Where a drone's arm folds through 130°, its power and signal wires, a bundle some 10 mm across, cross from one tube into another and must not chafe. One part is wanted for both sides, 8,000 a year. On the body side it enters a 28 mm passage at the joint face; on the arm side a tube of 28 mm bore and 30 mm outside, whose end stands 3 mm from that face. Whatever stands proud on either side must share those 3 mm. Rivet tails stick inward: on the arm side to 9.5 mm from the axis, 7.5 mm inside the tube; on the body side to 11.5 mm from the axis, 32 and 47 mm in. Spray can get in.

The wires need a smooth mouth at the fold and a liner past the last rivet. I make both in one PBT moulding.

The stem is 51 mm long, which covers the rivets at 47 mm. It is 18.8 mm across at the flange and tapers with the mould's draft, so it passes the nearest tails with about 0.2 mm to spare. With a 1.2 mm wall that leaves a bore of 16.4 mm at the flange and 15.3 mm at the far end, enough for the bundle to shift as the arm swings. The mouth is rounded to 4.4 mm, so the bundle never bends over an edge.

A separate 27.9 mm skirt, 4.5 mm long, centres the guide in either 28 mm bore, where it is bonded. The flange is 1.2 mm thick; two of them take 2.4 of the 3 mm.

I choose PBT because PA6 won't do at these sizes: it swells with water. In ordinary air PA6 grows by some 0.7%, which would bring the skirt to 28.1 mm, too big to slide into its 28 mm bore; soaked by spray it grows by over 2%, and the stem would meet the nearest tails. PBT grows by 0.2% at most, even when soaked. That is under 0.06 mm on the skirt, which has 0.1 mm of play, and 0.02 mm on the stem's radius.

The model, in FreeCAD:

```python
"""Wire guide, moulded in PBT, as PA6 would swell too big for its bore. A bell-mouthed liner along z, which runs inward from the flange's seat (z = 0) on the joint face or the tube's end. One lies in the body's passage and one in the arm's tube, flange to flange."""

import math
import FreeCAD as App
import Part
from FreeCAD import Vector

DRAFT = 0.6
SOCKET_PLAY = 0.1  # the skirt in its bore
OUTER_D = 30
PASSAGE_D = 28
GUIDE_BORE, GUIDE_WALL, GUIDE_L, GUIDE_SPIGOT, GUIDE_MOUTH = 16.4, 1.2, 51, 4.5, 4.4  # keeps the wires off tube ends and rivets


def tan(angle):
    return math.tan(math.radians(angle))


def turned(profile):
    """A profile of (diameter, height) revolved about z."""
    points = [Vector(d / 2, 0, z) for d, z in profile]
    face = Part.Face(Part.makePolygon(points + points[:1]))
    return face.revolve(Vector(0, 0, 0), Vector(0, 0, 1), 360)


flange, spigot, stem, taper = OUTER_D - 0.4, PASSAGE_D - SOCKET_PLAY, GUIDE_BORE + 2 * GUIDE_WALL, 2 * GUIDE_L * tan(DRAFT)
skirt = spigot - 2 * GUIDE_WALL
guide = turned([(GUIDE_BORE, -GUIDE_WALL), (flange, -GUIDE_WALL), (flange, 0), (spigot, 0), (spigot - 0.1, GUIDE_SPIGOT), (skirt + 0.1, GUIDE_SPIGOT), (skirt, 0),
                (stem, 0), (stem - taper, GUIDE_L), (GUIDE_BORE - taper, GUIDE_L)])
for d, radius in ((stem, GUIDE_MOUTH - GUIDE_WALL), (GUIDE_BORE, GUIDE_MOUTH), (GUIDE_BORE - taper, GUIDE_WALL / 2)):
    edges = [e for e in guide.Edges if isinstance(e.Curve, Part.Circle) and abs(2 * e.Curve.Radius - d) < 0.01]
    guide = guide.makeFillet(radius, edges)

result = guide
Part.show(result)
```
